This hub links a motor shaft to the disc of its holding brake. Datum: the hub's rear face, plus toward the front.
- Shaft: 34.98 mm, with a 48 mm shoulder at +24 mm and a circlip at the datum. Key 10 x 8 x 22, standing 3 mm out of the shaft.
- Disc: 5 mm thick, from +4.2 to +9.2 mm. Internal teeth of module 2, 34 teeth, 20 degrees, 64.8 mm across their tips, from +5.2 to +9.2 mm. Over their front 1 mm they are pointed, by 0.8 mm on each flank. It must slide along the hub.
- At assembly the disc comes from the rear, unseen, up to 1 mm off centre and at any angle, while the shaft is turned slowly.
- Load: 25 N m either way; up to 3,000 rpm with the disc free.
- Dry space inside the motor.
- 6,000 a year.

The disc arrives unseen, so the hub has to find it. Its rear end is a 5 mm cone that starts at 62 mm across. The disc's teeth leave 64.8 mm, 1.4 mm a side, so a disc that is 1 mm off centre still goes over and is lifted true. Turning the shaft then lets the teeth drop in.

The teeth are hobbed to module 2 with 34 teeth and 0.2 mm of backlash, so that the disc slides freely. They end at 12 mm, past the disc's front face. The rest is a plain neck, 52 mm across, that reaches the shaft's shoulder and saves weight.

C45 is turned from bar, and the keyway is broached through. The loads are low: 25 N m makes 735 N at the teeth. At the key it makes 1,430 N on 12 mm of straight flank, 3 mm high, or about 40 MPa before the key's chamfers are taken off. The keyway is 3.3 mm deep, so the key never bears on its top.

CAD program (build123d, mm):

```python
"""Brake hub."""

import math
from build123d import *

TOOL_R = 0.4  # root of turned shoulders
LEAD_IN = 0.8
HUB_L = 24
HUB_TEETH_L = 12
HUB_SEAT = 35
HUB_NECK = 52
HUB_MODULE, HUB_TEETH, HUB_BACKLASH = 2, 34, 0.2
HUB_CONE = 5
HUB_KEYWAY = 3.3
HUB_KEYWAY_W = 10.02


def turn(point, angle):
    c, s = math.cos(math.radians(angle)), math.sin(math.radians(angle))
    return point[0] * c - point[1] * s, point[0] * s + point[1] * c


def outline(points, plane=Plane.XY):
    """A closed outline; a third number rounds that corner."""
    area = sum(a[0] * b[1] - b[0] * a[1] for a, b in zip(points, [*points[1:], points[0]]))
    with BuildSketch() as flat:
        Polygon(*[p[:2] for p in (points if area > 0 else points[::-1])], align=None)
        for radius in sorted({p[2] for p in points if len(p) > 2}, reverse=True):
            spots = [Vector(p[:2]) for p in points if p[2:] == (radius,)]
            fillet([v for v in flat.vertices() if any((Vector(v) - s).length < 1e-6 for s in spots)], radius)
    return plane * flat.sketch.face()


def section(points):
    return outline(points, Plane.XZ)


def toothed(root, tip, backlash):
    """Involute teeth of the brake's hub, one on the x axis."""
    pitch, pressure = HUB_MODULE * HUB_TEETH / 2, math.radians(20)
    base = pitch * math.cos(pressure)

    def flank(radius, side):
        roll = math.acos(min(base / radius, 1))
        half = (math.pi * HUB_MODULE / 2 - backlash) / (2 * pitch) + math.tan(pressure) - pressure - math.tan(roll) + roll
        return turn((radius, 0), side * math.degrees(half))

    start = max(root, base + 0.2)
    with BuildSketch() as wheel:
        with BuildLine():
            for k in range(HUB_TEETH):
                a, step = 360 * k / HUB_TEETH, 360 / HUB_TEETH
                for side in (-1, 1):
                    ThreePointArc(*[turn(flank(r, side), a) for r in (start, (start + tip) / 2, tip)])
                ThreePointArc(turn(flank(tip, -1), a), turn((tip, 0), a), turn(flank(tip, 1), a))
                ThreePointArc(turn(flank(start, 1), a), turn((root, 0), a + step / 2), turn(flank(start, -1), a + step))
        make_face()
    return wheel.sketch


HUB_TIP = HUB_MODULE * (HUB_TEETH / 2 + 1)
HUB_OUTSIDE = [(HUB_NECK / 2 - 0.5, HUB_L), (HUB_NECK / 2, HUB_L - 0.5), (HUB_NECK / 2, HUB_TEETH_L, TOOL_R), (HUB_TIP - 0.5, HUB_TEETH_L), (HUB_TIP, HUB_TEETH_L - 0.5), (HUB_TIP, HUB_CONE), (HUB_TIP - HUB_CONE, 0)]
HUB_BORE = [(HUB_SEAT / 2 + LEAD_IN, HUB_L), (HUB_SEAT / 2, HUB_L - LEAD_IN), (HUB_SEAT / 2, 0.3), (HUB_SEAT / 2 + 0.3, 0)]

with BuildPart() as hub:
    revolve(section([*HUB_OUTSIDE, *HUB_BORE[::-1]]), Axis.Z)
    extrude(toothed(HUB_TIP - 2.25 * HUB_MODULE, HUB_TIP + 0.2, HUB_BACKLASH), HUB_L, dir=(0, 0, 1), mode=Mode.INTERSECT)
    with BuildSketch():
        Rectangle(HUB_SEAT / 2 + HUB_KEYWAY, HUB_KEYWAY_W, align=(Align.MIN, Align.CENTER))
    extrude(amount=HUB_L, mode=Mode.SUBTRACT)

result = hub.part
```
